A yoke in a vacuum cassette handler swings 21° clockwise, seen from above, and this part must end that swing against a fixed dowel.

Datum is the hinge's axis and the yoke's top face; X runs across, Y toward the robot. The part lies on that face, over two M4 threads at X 113.2 and 163.2, both at Y -150.6. The dowel is 6 in diameter and stands in the base at radius 222. With the yoke home it lies at -34° from X, and it reaches 5 above the face. A separate button ends the swing home, so the dowel must not touch there.

A spring's coil passes 5.5 above the face.

The worst push is a 75 N hand on the tilted-out cradle, 0.64 m from the hinge: 75 × 0.64 / 0.222 = 216 N at the dowel.

Figure on 150 a year, 200,000 swings, 1e-5 mbar and no grease.

A flat strap with a curved slot does the job: the dowel runs along the slot and meets its end at 21°. Laser-cut 304 needs no tooling at 150 a year and no plating in vacuum. At 3 thick it passes 2.5 under the spring.

The slot is 7 wide on the 222 radius, which leaves the 6 mm dowel 0.5 on each side, so it touches nothing on the way once the strap is centred on it. At the home end the slot runs 2.5 past the dowel, and the button alone sets that position.

The strap is 20 wide, with 6.5 of metal on each side of the slot. The dowel pulls along the curve, 29 off the line of its root: 216 × 29 / 198 = 32 MPa in bending there. The two strips beside the slot are weaker. At the slot's home end the pull is 15.5 off their line, and if each strip bends alone they see 216 × 15.5 / 42 = 80 MPa, plus 6 of plain pull. That is still under half the 205 MPa yield of 304.

A foot 16 wide reaches sideways to the second M4 thread. With two 4.5 holes 50 apart, the strap cannot swing round one screw, but their 0.5 of play still lets it turn a little: 0.5 / 50 × 116 = 1.2 sideways at the slot's far end, more than the dowel's 0.5. So centre the slot on the dowel at both ends of the swing before tightening, and check it again after a hard push, which can slip the strap.

The part in OpenSCAD (millimetres):

```openscad
// Swing strap. The base's dowel runs in its slot and ends the swing; origin on the hinge's axis.

$fn = 96;

CLEAR_4 = 4.5;
SWING = 21;
STRAP_R = 222;
STRAP_W = 20;
STRAP_T = 3;
STRAP_ROOT_ANGLE = -42.7;
STOP_ANGLE = -34;
STOP_DOWEL_D = 6;
STRAP_SLOT_W = 7;
STRAP_SCREW_STEP = 50;
YOKE_POST = STRAP_R * [cos(STRAP_ROOT_ANGLE), sin(STRAP_ROOT_ANGLE)];
STRAP_SCREW = YOKE_POST - [STRAP_SCREW_STEP, 0];

play = (STRAP_SLOT_W - STOP_DOWEL_D) / 2 / STRAP_R * 180 / PI;
eps = 0.01;

// Points of an arc, without its last one
function arc(centre, r, start, size, n = $fn / 2) =
    [for (i = [0 : n - 1])
        let (a = start + size * i / n)
        centre + r * [cos(a), sin(a)]];

// Round-ended slot along an arc about the origin
module slot_arc(r, start, size, w) {
    end = start + size;
    polygon(concat(
        arc([0, 0], r + w / 2, start, size),
        arc(r * [cos(end), sin(end)], w / 2, end, 180),
        arc([0, 0], r - w / 2, end, -size),
        arc(r * [cos(start), sin(start)], w / 2, start + 180, 180)
    ));
}

module strap() {
    difference() {
        linear_extrude(STRAP_T)
            difference() {
                union() {
                    slot_arc(STRAP_R, STRAP_ROOT_ANGLE, STOP_ANGLE + SWING - STRAP_ROOT_ANGLE, STRAP_W);
                    hull()
                        for (p = [YOKE_POST, STRAP_SCREW])
                            translate(p) circle(d = STRAP_W - 4);
                }
                slot_arc(STRAP_R, STOP_ANGLE - 4 * play, SWING + 3 * play, STRAP_SLOT_W);
            }
        for (p = [YOKE_POST, STRAP_SCREW])
            translate([p.x, p.y, -eps])
                cylinder(h = STRAP_T + 2 * eps, d = CLEAR_4);
    }
}

strap();
```
